A robot speaks to people in front of it and behind it, through one grille each way: 2,000 a year. The grille closes an opening in the ABS body shell and carries the loudspeaker.

The shell's face bulges gently, with a 750 mm radius across and straight up and down. The recess for the grille is 140 × 55 mm with 9 mm corners and 3.1 mm deep; within it the opening is 130 × 45 mm. The grille should end flush and stays in for good.

The loudspeaker is a twin unit of 85 g. Its two cups, 42 mm square, are centred 40 mm to each side of the middle. The bridge between them has two 3.2 mm holes, 10 mm to each side, and seats on a plane 12 mm behind the crown of the shell's face. No screw may show from outside.

Sound needs many small holes and the speaker needs two posts, so I mould both in one piece of ABS, which also bonds well to the ABS shell.

The plate follows the shell's curve and is 3 mm thick, so in the 3.1 mm recess it ends practically flush. At 139 × 54 mm it has 0.5 mm of gap all round. The rim outside the opening gives the adhesive about 4.5 mm of width, and a 1.2 mm bevel breaks the front edge.

In front of each cup lie 77 holes of 2.4 mm, a nine by nine grid without its corners. The pitch is 5.2 × 4.5 mm, which keeps at least 2.1 mm of plastic between holes, and the field stays about as large as the cup.

Two 6 mm bosses reach back to the speaker's plane. Their 2.3 mm pilots take self-tapping screws from behind and stop at the plate, so the front stays closed.

The part in CadQuery (millimetres):

```python
"""Speaker grille, the front one, drawn in its place on the robot.

+x is ahead from the robot's upright axis, and z is the height above the floor: the crown of the face lies at x = 196, the grille's middle at y = 0, z = 926.
"""

import math
import cadquery as cq

WALL = 3
SEAM = 0.5  # between neighbouring covers
BODY_HALF, FACE_R = 196, 750  # the body's plan: bulged faces
GRILLE_Z, GRILLE_SIZE, GRILLE_R, GRILLE_BEVEL = 926, (140, 55), 9, 1.2
GRILLE_FIELD, GRILLE_ROWS, GRILLE_PITCH, GRILLE_HOLE = 40, 9, (5.2, 4.5), 2.4
SPEAKER_X = 184
SPEAKER_EAR = 10
SIDES = (1, -1)


def tan(degrees):
    return math.tan(math.radians(degrees))


def peg(tip, way, d, length, draft=1):
    """A moulded boss or core pin: d across at its tip, and wider by the draft along the way to its root."""
    return cq.Workplane(obj=cq.Solid.makeCone(d / 2, d / 2 + length * tan(draft), length, cq.Vector(*tip), cq.Vector(*way)))


def grown(size, by):
    return size[0] + 2 * by, size[1] + 2 * by


def column():
    """The straight body's wall, at the bulge of its front face."""
    axis = cq.Plane(origin=(BODY_HALF - FACE_R, 0, GRILLE_Z), xDir=(-1, 0, 0), normal=(0, 0, 1))
    return cq.Workplane(axis).circle(FACE_R).circle(FACE_R - WALL).extrude(GRILLE_SIZE[1], both=True)


def grille_field(by=0.0):
    return (
        cq.Workplane("YZ", origin=(170, 0, GRILLE_Z))
        .rect(*grown(GRILLE_SIZE, by))
        .extrude(40)
        .edges("|X")
        .fillet(GRILLE_R + by)
    )


last = GRILLE_ROWS // 2
dots = [(a * GRILLE_PITCH[0], b * GRILLE_PITCH[1]) for a in range(-last, last + 1) for b in range(-last, last + 1) if abs(a * b) < last ** 2]
holes = (
    cq.Workplane("YZ", origin=(185, 0, GRILLE_Z))
    .pushPoints([(side * GRILLE_FIELD + y, z) for side in SIDES for y, z in dots])
    .circle(GRILLE_HOLE / 2)
    .extrude(15)
)

grille = column().intersect(grille_field(-SEAM)).faces(">X").edges().chamfer(GRILLE_BEVEL).cut(holes)
for side in SIDES:
    grille = grille.union(peg((SPEAKER_X, side * SPEAKER_EAR, GRILLE_Z), (1, 0, 0), 6, 10))
grille = grille.cut(
    cq.Workplane("YZ", origin=(SPEAKER_X, 0, GRILLE_Z))
    .pushPoints([(side * SPEAKER_EAR, 0) for side in SIDES])
    .circle(2.3 / 2)
    .extrude(9)
)

result = grille
```
